- The output shaft of a 100 W servo motor carries the rotor, two bearings and the encoder. Datum: the motor's mounting face, Z rearward.
- Customer's hub: 8 h6, ending at Z -25, with a 3 x 3 x 14 key centred on Z -16.
- Front bearing 8 x 19 x 6, Z -1.5 to 4.5. Its inner ring must not slip under 39 N inward. A retaining ring behind it leaves a 12 mm opening.
- Rotor core: bore 9, Z 11.75 to 40.25, with a 2 mm ring of the same bore at each end. All three are pushed on from the rear.
- Rear bearing 6 x 15 x 5, Z 49 to 54.
- Encoder hub: bore 6, Z 58.6 to 76.7, locked at any angle by two set screws at Z 60.9. The encoder's board closes the way behind it at Z 77.7.
- 78 N radial at Z -20, 39 N axial either way, 0.95 N m peak, 5000 rpm.
- 20,000 yearly.

Bending peaks at the front bearing: 78 x 21.5 / 50.3 = 33 MPa on 8 mm. C45 bears that easily, so it is turned from bar, with the key seat milled and the fits ground.

The diameters fall toward the rear, so that everything behind the front bearing slides on from that end. A 10.5 mm collar is the largest; it passes the retaining ring and stops both the front bearing and the first rotor ring. An 8 mm neck stops the rear bearing.

Inward thrust pulls away from the collar, so only the fit holds the front inner ring. Its journal is 8.007 mm, while the output end is 7.995. A run-out 1 mm wide, 7.8 across, parts the two ground sizes and leads the bearing on.

The rotor seat is 9.03 mm, 0.03 tight. A waist of 8.8 mm under the core leaves two 5 mm lands to press over. The encoder's stub is plain and round, 5.98 mm, so its hub can be set at any angle.

The model, in CadQuery:

```python
"""Shaft."""

import cadquery as cq

LEAD_IN = 0.3
FRONT_BEARING = (8, 19, 6)
FRONT_BEARING_Z = -1.5
CLIP_Z = FRONT_BEARING_Z + FRONT_BEARING[2]
REAR_BEARING, REAR_BEARING_Z = (6, 15, 5), 49
SHEET, SHEETS = 0.5, 53
STACK, STACK_Z = SHEET * SHEETS, 12.5
MAGNET_L = 28
CORE_L = MAGNET_L + 0.5
CORE_Z = STACK_Z + (STACK - MAGNET_L) / 2
CORE_END = CORE_Z + CORE_L
BALANCE_T = 2
SHAFT_D, SHAFT_OUT, SHAFT_END = 7.995, 25, 76
JOURNAL_OVER, JOURNAL_Z = 0.005, -2
FRONT_JOURNAL_D = FRONT_BEARING[0] + 0.007      # the upper limit of k5: this fit carries an inward thrust
COLLAR_D, CORE_SEAT_D, NECK_D, STUB_D = 10.5, 9.03, 8, 5.98
KEY_W, KEY_L, KEY_DEPTH, KEY_Z = 3, 14, 1.8, -16
KEY_SEAT_W = 2.98               # P9
WAIST_D, CORE_LAND = 8.8, 5     # the core bears on two lands: 9 kN to press on, 8 N m at the least to slip

CORE_SEAT_Z, NECK_Z = CORE_Z - BALANCE_T, CORE_END + BALANCE_T
STUB_Z = REAR_BEARING_Z + REAR_BEARING[2] + 0.5
SHAFT_STEPS = [(SHAFT_D, -SHAFT_OUT, JOURNAL_Z), (FRONT_JOURNAL_D, JOURNAL_Z, CLIP_Z), (COLLAR_D, CLIP_Z, CORE_SEAT_Z),
               (CORE_SEAT_D, CORE_SEAT_Z, NECK_Z + 0.5), (NECK_D, NECK_Z + 0.5, REAR_BEARING_Z),
               (REAR_BEARING[0] + JOURNAL_OVER, REAR_BEARING_Z, STUB_Z), (STUB_D, STUB_Z, SHAFT_END)]     # diameter, from, to
SHAFT_CHAMFER = 0.5
WAIST = [(CORE_SEAT_D / 2, CORE_Z + CORE_LAND), (WAIST_D / 2, CORE_Z + CORE_LAND + 1), (WAIST_D / 2, CORE_END - CORE_LAND - 1), (CORE_SEAT_D / 2, CORE_END - CORE_LAND)]
RUN_OUT_D, RUN_OUT_W, RUN_OUT_RAMP = 7.8, 1, 0.3    # just ahead of the front bearing, it parts the two ground sizes and leads the bearing on
RUN_OUT = [(SHAFT_D / 2, JOURNAL_Z - RUN_OUT_W / 2), (RUN_OUT_D / 2, JOURNAL_Z - RUN_OUT_W / 2 + RUN_OUT_RAMP),
           (RUN_OUT_D / 2, JOURNAL_Z + RUN_OUT_W / 2 - RUN_OUT_RAMP), (FRONT_JOURNAL_D / 2, JOURNAL_Z + RUN_OUT_W / 2)]

part = cq.Workplane("XY")
for d, start, end in SHAFT_STEPS:
    part = part.union(cq.Workplane("XY", origin=(0, 0, start)).circle(d / 2).extrude(end - start))
part = part.faces("<Z or >Z").edges().chamfer(SHAFT_CHAMFER)
part = (
    part.edges("%CIRCLE")
    .filter(lambda e: abs(e.radius() - CORE_SEAT_D / 2) < 0.001 and e.Center().z > NECK_Z)
    .chamfer(LEAD_IN)
)

key_seat = (
    cq.Workplane("YZ", origin=(SHAFT_D / 2 - KEY_DEPTH, 0, KEY_Z))
    .slot2D(KEY_L, KEY_SEAT_W, 90)
    .extrude(KEY_W)
)
part = part.cut(key_seat)

for relief in (WAIST, RUN_OUT):
    groove = (
        cq.Workplane("XZ")
        .polyline([*relief, (COLLAR_D / 2, relief[-1][1]), (COLLAR_D / 2, relief[0][1])])
        .close()
        .revolve(360, (0, 0, 0), (0, 1, 0))
    )
    part = part.cut(groove)

result = part
```
